A floor-standing tissue processor must keep 10 litres of spilt formalin, alcohol or xylene inside its base, and this part catches it. It closes the underside of a stainless plinth shaped like an inverted channel: the skirts are 696 mm apart inside, the top's underside is 64 mm above the floor, and the corners between them have a 2 mm inside radius. Measured backwards from the cabinet's middle, the skirts reach down to 10 mm above the floor from -250 to 125 mm, the drain openings in the top lie between -220 and 115 mm, and the front castors swing back to about -228 mm. A 2 mm rib stands across the part to prop the plinth's top, and 400 machines are built a year, each with one.

Ten litres over a floor of 346 x 696 mm stand 42 mm deep. The walls give 52 mm inside, so the tray holds 12.5 litres, or 12.4 with the cross rib taken off.

It is laser-cut from 2 mm stainless 304, which stands wet formalin without paint and welds to the stainless plinth. At 400 a year that needs no tooling.

Two bends make a plain channel, 350 mm from front to back. Its ends stay open because the plinth's skirts close them, which saves two folded walls and four corners. Both walls rise to the plinth's top, so every drain opening lies inside them. The front wall stands at -225 mm, about 3 mm clear of the swinging castors, and the rear wall at 125 mm, where the full-depth skirts end. The walls' upper corners are rounded 2 mm to sit in the plinth's bends.

The part in FreeCAD (millimetres):

```python
"""Spill tray."""

import FreeCAD as App
import Part
from FreeCAD import Vector

THICK = 2
SIDE = 350
BASE = 66
SUMP_X = (-225, 125)
SUMP_Z = 10
TOL = 1e-4


def trough(x0, x1, y, z0, z1, r):
    """A block from -y to y, its two long bottom edges rounded by r."""
    block = Part.makeBox(x1 - x0, 2 * y, z1 - z0, Vector(x0, -y, z0))
    edges = [e for e in block.Edges if abs(e.CenterOfMass.z - z0) < TOL and abs(e.CenterOfMass.y) < TOL]
    return block.makeFillet(r, edges)


(x0, x1), y, top = SUMP_X, SIDE - THICK, BASE - THICK

# Folded sheet with inside radius THICK, open at both ends
outside = trough(x0, x1, y, SUMP_Z, top, 2 * THICK)
inside = trough(x0 + THICK, x1 - THICK, y + 1, SUMP_Z + THICK, top + 1, THICK)
tray = outside.cut(inside)

# Rounded top corners of the two walls
corners = [e for e in tray.Edges if abs(e.CenterOfMass.z - top) < TOL and abs(abs(e.CenterOfMass.y) - y) < TOL]
result = tray.makeFillet(THICK, corners)
Part.show(result)
```
